- Purpose: holds the ball on which a small robot's tail runs.
- The ball is steel, 18 mm, 24 g. It must turn freely every way, stay in when the robot is lifted or shaken, and come out by hand so that fluff can be cleaned away.
- It hangs on two 4.88 mm snap pins, level, 16 mm apart and pointing backward, 36 mm above the floor. They suit a piece 7.8 thick with 4.8 holes and 6.2 x 0.8 counterbores at both ends.
- The robot's tail ends just in front of that piece; above, below and behind is free.
- The robot crests 10° ramps, so keep the lower edge at least 4 mm off the floor.
- Carries up to 2 N, rolling at up to 0.5 m/s, with no grease.
- 100,000 a year.

The ball slides in its seat, so I want a plastic that runs dry on steel and springs back after a snap: acetal.

With the pins 36 mm up, the ball's centre is 27 mm below them. The seat is 18.3 mm across, for 0.15 mm play all round. Its mouth narrows to 17.4, so the ball has to spread it by 0.6. A closed cup would resist that all round. Two crossed slits, 1.8 wide, part it into four fingers nearly 11 mm long. I estimate 36 N to pull the ball out, against its weight of 0.24 N. Fingers alone can't do that: only the lowest 5.2 mm of the ball shows, and even at the cup's edge it slopes away from the fingers by 25°. With a skin friction of 0.6, two fingers would have to pinch with 36 / (2 x (0.6 cos 25° - sin 25°)), about 150 N, which is more than an adult can. So the neck's 4.4 mm bore runs through into the seat, and a 4 mm rod, pushed 25 mm in, drives the ball out from above; a child's push on that rod is still to be tried. The ball bears on the bore's rim, a ring 14 mm round, for which 2 N is little.

The cup's edge ends 5.2 mm above the floor. Above it, a round neck is cored from the top to a wall of about 1.4 mm, to avoid sinks, and a 2 mm web on each side stiffens it against sideways drag.

The model, in CadQuery:

```python
"""Caster socket. The caster: a three-module bar at the origin, a neck, and below it a slit cup that snaps over the ball."""

import math
import cadquery as cq

M = 8                      # module
BEAM_W, BEAM_H = 7.4, 7.8  # the neck's width; the bar's thickness along its holes, and its height
HOLE = 4.8                 # pin hole, at its waist
RECESS, RECESS_DEEP = 6.2, 0.8
DRAFT = 0.6
TAN_DRAFT = math.tan(math.radians(DRAFT))
SIDES = (-1, 1)            # left, right
BALL, BALL_PLAY, SOCKET_D, SOCKET_MOUTH, SOCKET_DROP = 18, 0.3, 24, 17.4, 27
SOCKET_SLIT_W, SOCKET_SLIT_TOP = 1.8, 7      # two crossed slits part the cup into four fingers, up to so far above the ball's centre


def turned(points):
    """A solid of revolution about Z from (radius, z) corners."""
    return cq.Workplane("XZ").polyline(points).close().revolve(360, (0, 0, 0), (0, 1, 0))


def pin_hole():
    """A round hole along Z, with a recess at each end for a pin's collar or lip."""
    step, end = BEAM_H / 2 - RECESS_DEEP, M / 2
    half = [(HOLE / 2 + step * TAN_DRAFT, step), (RECESS / 2, step), (RECESS / 2 + 0.02, end), (0, end)]
    return turned([(r, -z) for r, z in half[::-1]] + [(HOLE / 2, 0)] + half)


def end_bar():
    """A bar along X with a round hole along Y at each end."""
    upper = cq.Workplane("XY").rect(4 * M, BEAM_H).extrude(M, taper=DRAFT)
    drafted = upper.union(upper.mirror("XY"))
    bar = cq.Workplane("XZ").slot2D(2 * M + BEAM_H, BEAM_H).extrude(M, both=True).intersect(drafted)
    hole = pin_hole().rotate((0, 0, 0), (1, 0, 0), -90)
    for s in SIDES:
        bar = bar.cut(hole.translate((s * M, 0, 0)))
    return bar


def on_cup(angle):
    """The (radius, z) point of the cup's outside at an angle above the ball's centre."""
    a = math.radians(angle)
    return cup * math.cos(a), cup * math.sin(a) - SOCKET_DROP


seat, cup = (BALL + BALL_PLAY) / 2, SOCKET_D / 2
mouth = -SOCKET_DROP - math.sqrt(seat ** 2 - (SOCKET_MOUTH / 2) ** 2)

socket = (
    cq.Workplane("XZ")
    .moveTo(*on_cup(0))
    .threePointArc(on_cup(36), on_cup(72))
    .lineTo(BEAM_W / 2, -2)
    .lineTo(0, -2)
    .lineTo(0, mouth - 1)
    .lineTo(cup - 1, mouth - 1)
    .close()
    .revolve(360, (0, 0, 0), (0, 1, 0))
    .union(end_bar())
)
web = (
    cq.Workplane("XZ")
    .polyline([(-M / 2 - 0.6, -2), (-M, M - SOCKET_DROP), (M, M - SOCKET_DROP), (M / 2 + 0.6, -2)])
    .close()
    .extrude(1, both=True)
)
socket = socket.union(web)
socket = socket.cut(cq.Workplane("XY", origin=(0, 0, -SOCKET_DROP)).sphere(seat))
socket = socket.cut(turned([(0, mouth + 1), (SOCKET_MOUTH / 2, mouth + 1), (SOCKET_MOUTH / 2, mouth), (seat + 0.2, mouth - 1), (0, mouth - 1)]))

slit = (
    cq.Workplane("XY", origin=(0, 0, mouth - 1))
    .rect(SOCKET_SLIT_W, 2 * SOCKET_D)
    .extrude(SOCKET_SLIT_TOP - SOCKET_DROP - (mouth - 1), taper=DRAFT)
)
for s in SIDES:
    socket = socket.cut(slit.rotate((0, 0, 0), (0, 0, 1), s * 45))

socket = socket.cut(turned([(0, M / 2), (RECESS / 2, M / 2), (RECESS / 2, BEAM_H / 2 - RECESS_DEEP), (HOLE / 2, BEAM_H / 2 - RECESS_DEEP), (HOLE / 2 - 0.2, -18.5), (0, -18.5)]))     # the bore runs into the seat, so that a rod can push the ball out

result = socket
```
